This is the frame of a pair of locking pliers, held in the palm. Datum: x = 0 on the adjusting screw's axis, y towards the screw's knob.

- Main pivot: 5.85 mm pin at (2, 0), 7.7 kN. The moving jaw, 7 mm thick, swings on it.
- Fixed jaw: 7.2 mm tang from the front back to y = 5, to become rigid with the frame under 4 kN at the teeth. Each flank has a round seat, R2.6 and 1 mm deep, at (0.9, -18.4).
- Link: 4 mm thick, entering from +x. Its R5.35 heel travels from y = 76 to 95, pressing 2.0 kN on a floor at x = -5.4. A 2 mm lug on one side must keep it in.
- Screw: M8 × 1.25, 5.5 kN outward thrust. Its knob comes no nearer than y = 133.
- Spring: hook of 0.9 mm wire near (-4, 58), 38 N towards (17, 1).

Damp, oily use. 200,000 a year.

One piece has to hold a jaw, guide a heel and carry a thread, so I form it all from 2 mm 16MnCr5 sheet. It is pressed as an open trough and closed once the jaw is in.

The cheeks stand 7.2 mm apart to fit the tang, and a dimple in each enters its seat before copper brazing. Further back the grip closes to 14.4 by 17 mm. Its floor keeps a flat 4.2 mm wide for the 4 mm heel. The 4.6 mm slot passes the link, while the lip beside it holds the lug.

The end is crimped to a collar 10.8 mm across and 12 mm long, then tapped M8. About 44 mm² remains outside the thread, so 5.5 kN gives about 125 MPa. Braze fills its seam.

A 2 mm wide tab, lanced from the floor and raised 50°, takes the spring. The pivot is drilled after brazing, and the trough is then case hardened and nickel plated.

The model, in CadQuery:

```python
"""Fixed handle."""

from math import radians, sin, tan

import cadquery as cq

FRAME_SHEET = 2
WEB, LINK_T, SIDE_PLAY = 7, 4, 0.1  # the moving jaw and the link, between the handles' walls
TANG = WEB + 2 * SIDE_PLAY  # the fixed jaw fills the trough, so that the copper is drawn into the joint
CHEEK = TANG / 2 + FRAME_SHEET
PIN = 6
A = (2, 0)
JAW_TILT = 9
DIMPLE_ON_JAW, DIMPLE_R, DIMPLE_DEPTH = (-4, -18), 2.6, 1
OPEN_DEPTH = 40  # deeper than the cheeks reach, so that the trough is open
BACK_R = 5.1  # leaves a flat in the grip's floor, as wide as the link's heel
FLARE_START, FLARE_END = (12, -11.7, CHEEK, BACK_R), (60, -7.7, 7.1, BACK_R)
GRIP, GRIP_START, GRIP_END = (-7.4, 7.2, BACK_R, 17), 68, 106
COLLAR_START, COLLAR_END, CORE = 114, 126, 6.8  # the collar is closed on a mandrel of the tapping size of M8
COLLAR_HALF = CORE / 2 + FRAME_SHEET
COLLAR_BACK = (-COLLAR_HALF, COLLAR_HALF, COLLAR_HALF - 0.05)
TROUGH = [[(-24, -14.3, CHEEK, BACK_R), (-12, -14.1, CHEEK, BACK_R), (0, -13, CHEEK, BACK_R), FLARE_START],
          [FLARE_START, (24, -10.6, 5.8, BACK_R), (36, -9.6, 6.2, BACK_R), (48, -8.6, 6.7, BACK_R), FLARE_END]]
TUBE = [[(*FLARE_END, 23), (GRIP_START, *GRIP)],
        [(GRIP_START, *GRIP), (GRIP_END, *GRIP)],
        [(GRIP_END, *GRIP), (110, -7.2, 7, 5.4, 16), (COLLAR_START, *COLLAR_BACK, 11)]]
COLLAR_FLAT, COLLAR_CORNER = 2 * COLLAR_HALF * tan(radians(30)), 3
COLLAR = [COLLAR_BACK, (COLLAR_FLAT / 2, COLLAR_HALF, COLLAR_CORNER), (COLLAR_FLAT, 0, COLLAR_CORNER),
          (COLLAR_FLAT / 2, -COLLAR_HALF, COLLAR_CORNER), (-COLLAR_HALF, -COLLAR_HALF, COLLAR_BACK[2])]
SLOT, SLOT_END, SEAM = LINK_T + 0.6, 113, 0.04
CHEEK_EDGE = [(-20, -22.4), (-3, -22.4, 25), (13.6, -16.6, 9.5), (5.6, 28, 150), (7, 62, 20)]
LIP_START, LIP_END = 71, 100
NECK_RELIEF = [(5.5, 105, 3), (5.5, 110, 2)]
TAB_FOOT, TAB_ROOT, TAB_LENGTH, TAB_WIDTH, TAB_RISE = -8, 55, 8, 2, 50  # the spring's anchor, lanced from the floor
THREAD = 8
KNOB_D = 16
JAW = cq.Location((*A, 0), (0, 0, 1), JAW_TILT)
DIMPLE = (JAW * cq.Location((*DIMPLE_ON_JAW, 0))).toTuple()[0]
TAB = cq.Location((TAB_FOOT, TAB_ROOT, 0), (0, 0, 1), -TAB_RISE)
FROM_CORNER = (False, False, True)


def outline(plane, corners):
    """A closed wire on a workplane from its corners, each (x, y) or (x, y, radius)."""
    points = [cq.Vector(c[0], c[1]) for c in corners]
    wire = plane
    for i, (point, corner) in enumerate(zip(points, corners)):
        radius = sum(corner[2:])
        start = point
        if radius:
            to_last = (points[i - 1] - point).normalized()
            to_next = (points[(i + 1) % len(points)] - point).normalized()
            half_angle = to_last.getAngle(to_next) / 2
            reach = radius / tan(half_angle)
            start, end = point + to_last * reach, point + to_next * reach
            middle = point + (to_last + to_next).normalized() * (radius / sin(half_angle) - radius)
        wire = wire.lineTo(start.x, start.y) if i else wire.moveTo(start.x, start.y)
        if radius:
            wire = wire.threePointArc((middle.x, middle.y), (end.x, end.y))
    return wire.close()


def trough_section(y, back, half, corner, depth=OPEN_DEPTH, wall=0):
    """A section of the fixed handle, less wall."""
    x0, x1, z = back + wall, back + depth - wall, half - wall
    return outline(
        cq.Workplane("XZ", origin=(0, y, 0)),
        [(x0, z, corner - wall), (x0, -z, corner - wall), (x1, -z, z - 0.1), (x1, z, z - 0.1)],
    ).val()


def lofted(stretches, section, wall):
    """A handle as a solid, or with wall the room in it."""
    body = cq.Workplane()
    for rows in stretches:
        body = body.union(cq.Workplane(obj=cq.Solid.makeLoft([section(*row, wall=wall) for row in rows])))
    return body


def fixed_edge(lip=10, collar=10):
    """The fixed handle's side outline; lip and collar are how far those walls may reach in x."""
    return CHEEK_EDGE + [(lip, LIP_START), (lip, LIP_END), *NECK_RELIEF, (collar, COLLAR_START), (collar, COLLAR_END), (-20, COLLAR_END)]


collar_end = cq.Workplane("XZ", origin=(0, COLLAR_END, 0))
handle = (
    lofted(TROUGH + TUBE, trough_section, 0)
    .cut(lofted(TROUGH + TUBE, trough_section, FRAME_SHEET))
    .union(outline(collar_end, COLLAR).extrude(COLLAR_END - COLLAR_START))
)

# the thread runs out in the neck
thread = cq.Workplane("XZ", origin=(0, COLLAR_END, 0)).circle(THREAD / 2).extrude(COLLAR_END - GRIP_END)
handle = handle.cut(thread)
handle = handle.intersect(outline(cq.Workplane("XY"), fixed_edge()).extrude(KNOB_D, both=True))

handle = (
    handle
    .cut(cq.Workplane("XY").box(KNOB_D, SLOT_END, SLOT, centered=FROM_CORNER))  # passes the link
    .cut(cq.Workplane("XY").box(KNOB_D, COLLAR_END, SEAM, centered=FROM_CORNER))  # where the collar's edges meet; the braze fills it
    .cut(cq.Workplane("XY", origin=(TAB_FOOT - 3, TAB_ROOT, 0)).box(6, TAB_LENGTH, TAB_WIDTH, centered=FROM_CORNER))
    .union(cq.Workplane(cq.Plane(TAB)).box(FRAME_SHEET, TAB_LENGTH, TAB_WIDTH, centered=FROM_CORNER))
    .cut(cq.Workplane("XY", origin=(*A, 0)).circle(PIN / 2).extrude(KNOB_D, both=True))
)

# a dimple in each cheek keys the fixed jaw's tang
dimples = (
    cq.Workplane("XY", origin=(DIMPLE[0], DIMPLE[1], TANG / 2 + DIMPLE_R - DIMPLE_DEPTH))
    .sphere(DIMPLE_R)
    .intersect(cq.Workplane("XY", origin=DIMPLE).box(KNOB_D, KNOB_D, 2 * CHEEK - FRAME_SHEET))
    .mirror("XY", union=True)
)
handle = handle.union(dimples)
for side in (1, -1):
    handle = handle.cut(
        cq.Workplane("XY", origin=(DIMPLE[0], DIMPLE[1], side * (CHEEK + DIMPLE_R - DIMPLE_DEPTH))).sphere(DIMPLE_R)
    )

result = handle
```
